An air cylinder that raises and lowers a carrier full of magnets needs a seat inside a robot's gripping head. From the seat's centre, four posts stand at the corners of a 128 x 100 mm rectangle, each with a 16 mm shoulder above and a 12 mm thread passing through. The cylinder, 62 mm square, sits on top with four M8 threads on a 48 mm square, and its 20 mm rod passes down the middle.

It pushes or pulls with up to 1,170 N. When raised, the magnet carrier comes to 6.5 mm below the seat's underside, and screw heads and nuts must fit in that gap. 120 a year.

With only 6.5 mm to the raised carrier, a flat plate with low screw heads underneath is the natural form. It is laser-cut in one pass. 304 is not magnetic, so the magnets are not drawn to it at the top of their stroke.

The load bends the plate between the posts and the cylinder's screws, 64 - 24 = 40 mm apart. Each side takes 585 N, so 585 x 40 = 23,400 Nmm acts on 110 mm of net width. At 4 mm that is 80 MPa. At 2 mm it would be 320 MPa, beyond the 210 MPa at which 304 yields.

The outline runs 14 mm outside the post centres, which makes 156 x 128 mm with round corners. The posts' holes are 12.4 mm, so four posts fit without forcing and their shoulders still have a ledge to bear on. The 24 mm middle hole leaves 2 mm round the rod.

CAD program (OpenSCAD, mm):

```openscad
// Lift plate.

$fn = 96;

CLEAR_8 = 9;

function corners_of(width, depth) =
    [for (s = [[1, 1], [-1, 1], [-1, -1], [1, -1]]) [s[0] * width / 2, s[1] * depth / 2]];

LIFT_ROD = 20;
LIFT_SCREWS = corners_of(48, 48);
LIFT_PLATE_RIM = 14;
LIFT_PLATE_T = 4;
POSTS = corners_of(128, 100);
POST_THREAD = 12;

CENTRE = [[0, 0]];
POST_HOLE = POST_THREAD + 0.4;
LIFT_ROD_HOLE = LIFT_ROD + 4;

eps = 0.01;

// Cylinders along z, from one level to another, open at both ends.
module holes(places, d, start, end) {
    for (p = places)
        translate([p[0], p[1], start - eps])
            cylinder(d = d, h = end - start + 2 * eps);
}

difference() {
    linear_extrude(LIFT_PLATE_T)
        offset(r = LIFT_PLATE_RIM)
            polygon(POSTS);
    holes(POSTS, POST_HOLE, 0, LIFT_PLATE_T);
    holes(LIFT_SCREWS, CLEAR_8, 0, LIFT_PLATE_T);
    holes(CENTRE, LIFT_ROD_HOLE, 0, LIFT_PLATE_T);
}
```
